- Middle reduction of a hobby servo: 4:1 from the gear before it, then 3.29:1 into the gear after it.
- Datum: top of a fixed round hood, 5.2 mm across, over the motor pinion. Heights in mm.
- A fixed 0.8 dia pin rises from the hood, through a pad 1.6 across and 0.1 high. The hood's centre is 0.28 off the pin, toward both neighbours.
- Driver: 12 teeth, module 0.2, 20°, shift +0.3, axis 6.0 away, teeth from -1.25 to 1.2. Its own wheel lies just below -1.25.
- Driven wheel: 23 teeth, module 0.4, 22.5°, shift -0.35, on the driver's axis, from 1.35 to 3.35.
- The roof's pin seat is at 3.7.
- 200,000 a year; 42 mN m at worst, 890 rpm, reversing, greased.

The driver's teeth reach well below the hood's top, so a flat wheel sitting on the hood would waste mesh height. This wheel is dished instead: a recess 6.2 mm across and 1 mm deep lets its rim hang round the hood. The hood reaches 2.88 mm from the pin, and the dish's 3.1 mm radius clears it.

The wheel has 48 teeth at module 0.2 and is 1.8 mm thick, with 0.8 mm left over the dish. Above it stands a pinion of seven teeth at module 0.4. That pinion passes on up to 42 / 1.4 = 30 N, friction neglected, which is why its teeth are the coarser ones. They are shifted out by 0.35 modules against undercutting.

Acetal slides well on steel and takes up little water, and unfilled it forms the fine teeth. The part is one injection moulding, gated in a dimple under the rim. The bore is 0.83 mm, and a land above the pinion takes the thrust.

CAD program (CadQuery, mm):

```python
"""Second gear, upright on its pin's axis. The solid's z = 0 is the rim's underside, 0.85 below the hood's top; hood_z and the heights worked out from it count from the servo's base."""

import math
import cadquery as cq

inner_r = 0.3
stages = [(0.2, 9, 48), (0.2, 12, 48), (0.4, 7, 23), (0.4, 8, 23)]
tooth_forms = [(20, 0.35, 0.95, 0.9, 0.05), (20, 0.3, 1, 0.9, 0.04), (22.5, 0.35, 0.9, 0.9, 0.03), (22.5, 0.1, 1, 0.75, 0.03)]
tip_plays = [0.4, 0.25, 0.25, 0.25]  # in modules; the first stage has the deep roots of fine-pitch gears (DIN 58400)
end_float = 0.05
wheel_gap = 0.4
pad_h = 0.1
pad_w = 0.4
faces = [0.9, 1.8, 2, 3.9]
hood_z = 20.4
dish_d, dish_depth = 6.2, 1
second_z = hood_z + pad_h + end_float - dish_depth
third_z = second_z + faces[1] + wheel_gap
output_z = third_z + faces[2] + wheel_gap - end_float
second_top = output_z - 2 * end_float
far_pin_d = 0.8
pin_play = 0.03
pin_lead_in = 0.15
gate_well_d = 1.3
gate_well_depth = 0.3
second_gate = (3.7, 206)


def polar(r, angle):
    return r * math.cos(math.radians(angle)), r * math.sin(math.radians(angle))


def turned(profile):
    """A solid of revolution about Z through points (radius, z), closed along the axis."""
    points = [(0, profile[0][1]), *profile, (0, profile[-1][1])]
    return cq.Workplane("XZ").polyline(points).close().revolve(360, (0, 0, 0), (0, 1, 0))


def cored_hole(d, mouth, bottom, lead, lean=0):
    """A hole from z = mouth to z = bottom, with a lead-in; a deep one narrows by lean for each millimetre."""
    return turned([(d / 2 + lead, mouth), (d / 2, mouth + math.copysign(lead, bottom - mouth)), (d / 2 - lean * abs(bottom - mouth), bottom)])


def gate_well(gate, depth):
    """The dimple round a gear's gate, in its underside."""
    x, y = polar(*gate)
    return turned([(gate_well_d / 2, 0), (gate_well_d / 2 - depth / 4, depth)]).translate((x, y, 0))


def teeth(module, count, pressure_angle, profile_shift, addendum, dedendum, backlash, phase):
    """An involute gear in plan, with round roots; phase is the first tooth's place, in pitches."""
    alpha, pitch_r = math.radians(pressure_angle), module * count / 2
    base_r = pitch_r * math.cos(alpha)
    root_r, tip_r = pitch_r + module * (profile_shift - dedendum), pitch_r + module * (profile_shift + addendum)
    foot_r = max(base_r, root_r + 0.3 * module)
    thickness = module * (math.pi / 2 + 2 * profile_shift * math.tan(alpha)) - backlash

    def half(r):
        roll = math.acos(base_r / r)
        return math.degrees(thickness / (2 * pitch_r) + math.tan(alpha) - alpha - math.tan(roll) + roll)

    mid_r, step = (foot_r + tip_r) / 2, 360 / count
    plan = cq.Workplane("XY").moveTo(*polar(foot_r, phase * step - half(foot_r)))
    for k in range(count):
        at = (k + phase) * step
        plan = (
            plan.threePointArc(polar(mid_r, at - half(mid_r)), polar(tip_r, at - half(tip_r)))
            .threePointArc(polar(tip_r, at), polar(tip_r, at + half(tip_r)))
            .threePointArc(polar(mid_r, at + half(mid_r)), polar(foot_r, at + half(foot_r)))
            .threePointArc(polar(root_r, at + step / 2), polar(foot_r, at + step - half(foot_r)))
        )
    return plan.close()


def pinion_teeth(stage):
    """One tooth lies on the line of centres, in a gap of its wheel."""
    (module, count, _), (angle, shift, addendum, wheel_addendum, _) = stages[stage], tooth_forms[stage]
    return teeth(module, count, angle, shift, addendum, wheel_addendum + tip_plays[stage], 0, count / 2)


def wheel_teeth(stage):
    (module, _, count), (angle, shift, pinion_addendum, addendum, backlash) = stages[stage], tooth_forms[stage]
    return teeth(module, count, angle, -shift, addendum, pinion_addendum + tip_plays[stage], backlash, 0.5)


stage = 1
height = second_top - second_z
pin_d = far_pin_d
gate = second_gate
well_depth = gate_well_depth
dish = dish_depth

gear = wheel_teeth(stage).extrude(faces[stage])
gear = gear.union(pinion_teeth(stage + 1).extrude(height - pad_h))
# A plain land takes the thrust off the ends of the teeth
gear = gear.union(cq.Workplane("XY").circle(pin_d / 2 + pad_w).extrude(height))
gear = gear.cut(turned([(dish_d / 2 + inner_r, 0), (dish_d / 2, dish)]))
gear = gear.cut(cored_hole(pin_d + pin_play, dish, height, pin_lead_in))
gear = gear.cut(gate_well(gate, well_depth))

result = gear
```
